When a circuit breaker's closing springs are charged or let go, two swinging levers push on the springs' cap through this part.
- Pin: 7.94 mm, hardened, fixed between the levers, whose inner faces are 25 apart.
- Lever ends: rounded to a radius of 6.5 about the pin. They must not touch the cap.
- Cap: a flat hardened face 30 across, chamfered by 0.6, with a 5.5 mm hole in its middle. The line of contact wanders from 13.1 above the cap's centre, at the end of charging, to 8.6 below it; while the springs are held charged it rests at 12.4 above.
- Force: 705 N at the upper end, falling to 275 N.
- Each release takes about 30 ms and ends against a polyurethane pad.
- Grease only, for 12,500 cycles. The cap's position can follow your diameter.
- 4,000 a year.

The contact wanders 22 mm across the cap under hundreds of newtons, which would wear a fixed pin. A loose roller turns that sliding into rolling.

The diameter follows from the levers: at 14 mm the roller stands 0.5 mm proud of their rounded ends, so only it meets the cap. With an 8 mm bore the wall is 3 mm.

It fills the gap between the levers: 24.6 long, with 0.4 of play. This length bridges the hole in the cap's middle and spreads the load near its edge. At 13.1 above centre the face is still 12 mm wide, and 705 N there gives a contact pressure of about 560 MPa.

That is easy for a hard surface, but leaves a soft one little margin against wear over thousands of cycles. Hence 16MnCr5, turned, case-hardened, and ground inside and outside, with a core that stays tough under the blow. The ends are chamfered by 0.3.

CAD program (build123d, mm):

```python
"""Spring roller."""

from build123d import *

slip = 0.2  # play of moulded and cut fits
flare = 0.5  # depth of the countersink that a riveted end fills
drive_thickness = 4
drive_y = 14.5
pin_d = 8
spring_roller_d = 14


def outline(*corners):
    """A polygon of corners (u, v), or (u, v, radius) where they are round."""
    points = [c[:2] for c in corners]
    if sum(a[0] * b[1] - a[1] * b[0] for a, b in zip(points, points[1:] + points[:1])) < 0:
        points.reverse()
    with BuildSketch() as shape:
        Polygon(*points, align=None)
        for u, v, radius in (c for c in corners if len(c) == 3):
            fillet(shape.vertices().sort_by_distance((u, v, 0))[0], radius)
    return shape.sketch


def stepped(*steps, start=0, bore=0, edge=0.3, riveted=()):
    """The half section of a turned piece: steps (diameter, length) up the z axis. Its ends, 0 and 1, are broken, or flared where they are riveted."""
    points, z = [], start
    for d, length in steps:
        points += [(d / 2, z), (d / 2, z + length)]
        z += length

    def end(k, radius, level, inward):
        if k in riveted:
            return [(radius + flare, level), (radius, level + inward * flare)]
        return [(radius - edge, level), (radius, level + inward * edge)] if edge else [(radius, level)]

    return Plane.XZ * outline((bore / 2, start), *end(0, *points[0], 1), *points[1:-1], *reversed(end(1, *points[-1], -1)), (bore / 2, z))


half = drive_y - drive_thickness / 2 - slip
with BuildPart() as roller:
    revolve(stepped((spring_roller_d, 2 * half), start=-half, bore=pin_d), Axis.Z)

result = roller.part
```
